- Short air way from a gripper's manifold down to one suction panel.
- Above: the flat underside of a steel box tube, 63.5 mm wide over its 3 mm rounded edges, with a 47 mm hole.
- Below: a steel flange plate, 62 by 92 mm, with a 47.8 mm hole.
- The two faces are 66 mm apart, with their holes in line.
- It carries up to 127 m³/h of air at 0.3 bar of vacuum, and must be tight at both ends for good.
- It also holds the manifold up on the panels. Weight comes off the payload.
- 800 a year, two per gripper.

Both neighbours are steel and the joints are permanent, so this is a piece of S235 tube, sawn square and welded at each end. No further forming is needed.

Tube of 50.8 mm with a 1.5 mm wall has a bore of 47.8 mm, the same as the flange's hole, so the air meets no step there. At full flow it moves at 0.035 m³/s / 0.00179 m² = 20 m/s, which is modest for so short a way.

The outside leaves ledges for the fillet welds: 5.6 mm on each side of the flange and 3.3 mm on each side of the box tube's flat. The wall matters for welding and handling more than for the vacuum. The length is 66 mm, face to face. It is painted after welding.

The part in FreeCAD (millimetres):

```python
"""Duct."""

import FreeCAD as App
import Part
from FreeCAD import Vector

SQUEEZED = 0.85  # what the screws leave of a rubber gasket's thickness
PANEL_TOP = -80
PORT_GASKET = (62, 1)
MANIFOLD = (440, 63.5, 50.8, 1.5)
MANIFOLD_Z = 17
DUCT_D = 50.8
DUCT_WALL = 1.5
DUCT_FLANGE = (62, 92, 4.76)
DUCT_L = MANIFOLD_Z - MANIFOLD[2] / 2 - PANEL_TOP - SQUEEZED * PORT_GASKET[1] - DUCT_FLANGE[2]
d = DUCT_D
wall = DUCT_WALL
length = DUCT_L

tube = Part.makeCylinder(d / 2, length)
tube = tube.cut(Part.makeCylinder(d / 2 - wall, length))

result = tube
Part.show(result)
```
